The battery of a freestyle quadcopter rides on the roof of its frame; this part is that roof. Datum: centre of the motors, nose toward −y, mm.

- Eight posts, 6 diameter, M3: (±13.5, −71.8), (±15, −26.5), (±15, 26.5) and (±13.5, 78.6).
- Two upright side plates, 2 thick, reach up with 5 long tabs at x ±12.1, y −60 and −42.
- A plug holder sits over the tail posts. Two tabs under it, with outer faces at x ±9.05 and 3 long about y 78.6, must centre it.
- The battery presses with 20 N between y −12 and 61.
- An action camera's mount lies flat on the nose end, held by the screws of the front four posts.
- Propeller discs come within 22 of the centre line at y ±70.
- Dry outdoor use; 300 a year.

Bending under the battery decides the thickness. Between the inner posts the span is 53 mm, and beside the openings at least about 20 mm of width is left. At mid-span that width is 21.4 mm, so 2 mm phenolic laminate sees 20 × 53 / 4 / (21.4 × 2² / 6) = 19 MPa, well under its strength.

It is routed from sheet with a 1.5 mm cutter and chamfered on both faces. The outline swells round each post and draws in between them, and windows along the middle take out more mass.

At the tail two ears stand 18.6 mm apart, which leaves the holder's tabs 0.25 mm a side. Four slots of 2.1 × 5.1 mm with relieved corners take the side plates. The post holes are 3.2 mm, so that eight posts can line up.

The model, in build123d:

```python
"""Top plate."""

from build123d import *

PLATE_T = 2
M3_CLEAR = 3.2
THIN_R = 0.8
PLATE_CHAMFER = 0.3
TAB_PLAY = 0.05  # a side, at the side plates' tabs
NOSE_POST, FRONT_POST, REAR_POST, TAIL_POST = (13.5, -71.8), (15, -26.5), (15, 26.5), (13.5, 78.6)
TAIL_NOTCH = 9.3  # half the gap between the top plate's rear ears
TOP_OUTLINE = [(5.6, -69.4), (11, -76.6), (17.2, -73.4), (17.2, -65.5), (15.2, -63), (15.2, -32.5), (18, -29.2), (18, -23.3), (15.9, -21.3),
               (15.9, 21.2), (18.7, 23.4), (18.7, 29.4), (15.2, 33, 4), (14.3, 55), (13.4, 57), (13.3, 69.4), (17.4, 72.5), (17.4, 80.5), (15, 82.7),
               (11.3, 82.7), (TAIL_NOTCH, 80.5), (TAIL_NOTCH, 76.6), (6.4, 73.6)]
TOP_FRONT_WINDOW = [(3, -29), (5.5, -26.3), (5.5, -10.6), (3, -8)]
TOP_NOSE_WINDOW = [(3, -61), (6, -57.5), (6, -41.5), (3, -38)]
TOP_REAR_WINDOW = [(0, 56.2), (3.7, 58.4), (2.8, 64.6), (0, 66.8)]
TOP_SLOT = [(2.4, 33), (3.9, 31), (7.8, 35.2), (5.9, 52.3), (4.5, 53.6), (2.4, 51.4)]
CHEVRONS = [[(2, 12.2), (9.3, 20.3), (9.3, 27), (2, 18.9)], [(5, -6), (10.2, -0.2), (10.2, 11.2), (5, 5.2)]]
CHEVRON_R = 1.2
CAMERA_BAY, INSERT_LIP = 20, 1.1  # 20 mm digital camera on M2 screws; a 19 mm one takes two washers
SIDE_X = CAMERA_BAY / 2 + INSERT_LIP
TAB = 5
HEAD_TABS_Y = (-60, -42)


def flipped(corners, sx=-1, sy=1):
    return [(sx * x, sy * y, *r) for x, y, *r in corners]


def whole(half):
    """An outline from its +x half."""
    return half + flipped([c for c in reversed(half) if c[0]])


def pair(*points):
    return [(side * x, y) for x, y in points for side in (1, -1)]


def rounded(corners, radius=THIN_R):
    """A face through the corners, each rounded by its own radius or by the common one."""
    points = [Vector(c[0], c[1]) for c in corners]
    turn = sum(a.cross(b).Z for a, b in zip(points, points[1:] + points[:1]))
    with BuildSketch(mode=Mode.PRIVATE) as sketch:
        Polygon(*(points if turn > 0 else points[::-1]), align=None)
        for point, corner in zip(points, corners):
            r = corner[2] if len(corner) > 2 else radius
            if r:
                fillet(sketch.vertices().sort_by_distance(point)[0], r)
    return sketch.face()


def tab_slot(y):
    """The two slots for a tab of the side plates, with relieved corners."""
    width, length = PLATE_T + 2 * TAB_PLAY, TAB + 2 * TAB_PLAY
    with BuildSketch(mode=Mode.PRIVATE) as sketch:
        with Locations(*pair((SIDE_X + PLATE_T / 2, y))):
            Rectangle(width, length)
            with GridLocations(width, length - 2 * THIN_R, 2, 2):
                Circle(THIN_R)
    return sketch.sketch


def rim(builder, end):
    """The outer edges of a plate's top (-1) or bottom (0) face."""
    return builder.faces().sort_by(Axis.Z)[end].outer_wire().edges()


def chevrons():
    return [rounded(flipped(c, side), CHEVRON_R) for c in CHEVRONS for side in (1, -1)]


with BuildPart() as plate:
    extrude(rounded(whole(TOP_OUTLINE)), PLATE_T)
    chamfer(rim(plate, 0) + rim(plate, -1), PLATE_CHAMFER)
    with BuildSketch():
        add([rounded(c) for c in (whole(TOP_FRONT_WINDOW), whole(TOP_NOSE_WINDOW), whole(TOP_REAR_WINDOW), TOP_SLOT, flipped(TOP_SLOT))])
        add(chevrons() + [tab_slot(y) for y in HEAD_TABS_Y])
    extrude(amount=PLATE_T, mode=Mode.SUBTRACT)
    with Locations(*pair(NOSE_POST, FRONT_POST, REAR_POST, TAIL_POST)):
        Hole(M3_CLEAR / 2)

result = plate.part
```
